This post holds two plates of a small quadcopter 35 mm apart, with an M3 screw entering 6 mm at each end. Directly under the upper plate it also carries a plastic aerial sleeve, 9 mm tall with a slit bore of 4.3 mm. The sleeve must grip, yet turn by hand after a crash, and it must never slide down, as its aerial lies above a propeller. The plates' screw holes are 3.2 mm. The aircraft lives outdoors, and 600 posts are needed a year.

The sleeve needs a seat that it squeezes and a stop beneath it. I saw the post from 5 mm bar in aluminium 6061-T6, face and tap both ends, and turn the top 9.2 mm down to 4.4 mm. That stretches the bore by 0.1 mm and leaves 0.2 mm of end play, so the upper plate does not clamp the sleeve. The shoulder below catches the sleeve over 0.3 mm all round. An undercut 0.8 mm wide and 4.2 mm across keeps its corner square, so the sleeve sits flat on it.

The threads are 7.5 mm deep for 6 mm of screw. Round the upper thread the wall is only 0.7 mm, and the top face is a narrow ring, so that screw must be tightened lightly. A 0.2 mm chamfer leads the sleeve on. Black anodising protects the post outdoors.

CAD program (CadQuery, mm):

```python
"""Necked standoff."""

import cadquery as cq

POST_D = 5
POST_L = 35
POST_THREAD, POST_DRILL, POST_EDGE = 7.5, 9.5, 0.3  # depths at each end
NECK_D, NECK_L, NECK_EDGE = 4.4, 9.2, 0.2  # the neck carries the aerial sleeve, which rests on the shoulder below
UNDERCUT_D, UNDERCUT_W = 4.2, 0.8  # keeps that shoulder square

post = (
    cq.Workplane("XY")
    .circle(POST_D / 2)
    .extrude(POST_L - NECK_L)
    .faces("<Z")
    .chamfer(POST_EDGE)
    .faces(">Z")
    .workplane()
    .circle(UNDERCUT_D / 2)
    .extrude(UNDERCUT_W)
    .faces(">Z")
    .workplane()
    .circle(NECK_D / 2)
    .extrude(NECK_L - UNDERCUT_W)
    .faces(">Z")
    .chamfer(NECK_EDGE)
)

for end in ("<Z", ">Z"):
    post = post.faces(end).workplane().hole(2.5, POST_DRILL)
    post = post.faces(end).workplane().hole(3, POST_THREAD)

result = post
```
